In a spring-applied holding brake this plate presses a friction disc, and a magnet pulls it off. Angles run from x, with y up; each set of three repeats every 120°.

- Between disc and magnet there are 2.25 mm. Travel must be 0.15 mm.
- The disc rubs from radius 10 to 12. The magnet's inner pole spans radius 3.2 to 8, the outer one starts at 12.2.
- Six springs, 63 N together, press at radius 14.4, at 68° and 112°.
- Three fixed collars, 3.4 mm in diameter, stand at radius 14.2, from 45°. They take the plate's 0.28 Nm.
- Three posts, 4 mm wide, reach in to radius 13, from 15°.
- A board, 4.8 mm wide, passes at the top with its underside at y 12.3.
- The shaft is 5 mm, and at most 5.6 mm at the disc's side; the surrounding bore is 33.4 mm.

It runs dry and reaches 125 °C. Yearly need: 60,000.

The plate has to carry flux, rub dry and be exact in thickness. Low-carbon DC01 does the first. It is blanked with its bore and all notches in one stroke, then both faces are ground to 2.1 mm, since 2.25 less 2.1 is the travel. They stay bare, as zinc would smear under the lining.

The outside is 32.8 mm, 0.3 mm clear of the bore, and reaches 4.2 mm over the outer pole. Three notches 3.55 mm wide ride on the collars. Their 0.15 mm of play lets the plate slide but turn only 0.3° each way. Each collar takes 280 / 14.2 / 3 = 6.6 N.

The post notches are 5 mm wide and reach in to radius 12.5, so nothing touches there. The board's notch is 6.2 mm wide with its floor at y 12.0. The 6.4 mm bore clears the shaft. The springs press on solid metal between the notches.

CAD program (build123d, mm):

```python
"""Armature."""

from math import hypot
from build123d import *

POST_W = 4
BRAKE_BORE = 6.4
COLLAR_R = 14.2
COLLAR_ANGLE = 45
POST_R = 15
POST_ANGLE = 15
BRAKE_PLATE_D = 32.8
ARMATURE_T = 2.1
GUIDE_PLAY = 0.15
SPACER_D = 3.4
BRAKE_BOARD_W = 4.8
BRAKE_BOARD_Y = 12.3


def brake_plate(bore, guided):
    """The plate's outline: notches clear the posts and the board; if guided, three more ride on the collars."""
    notches = [(POST_R, POST_ANGLE, POST_W + 1)] + [(COLLAR_R, COLLAR_ANGLE, SPACER_D + GUIDE_PLAY)] * guided
    with BuildSketch() as sketch:
        Circle(BRAKE_PLATE_D / 2)
        for r, first, width in notches:
            with PolarLocations(r + 2, 3, first):
                SlotCenterToCenter(4, width, mode=Mode.SUBTRACT)
        with Locations((0, BRAKE_BOARD_Y - 0.3 * guided)):
            RectangleRounded(BRAKE_BOARD_W + 1.4, 8, 0.7, align=(Align.CENTER, Align.MIN), mode=Mode.SUBTRACT)
        fillet([v for v in sketch.vertices() if hypot(v.X, v.Y) > BRAKE_PLATE_D / 2 - 0.01 and abs(v.Y) > 0.01], 0.8)
        Circle(bore / 2, mode=Mode.SUBTRACT)
    return sketch.sketch


with BuildPart() as armature:
    extrude(brake_plate(BRAKE_BORE, True), amount=ARMATURE_T)

result = armature.part
```
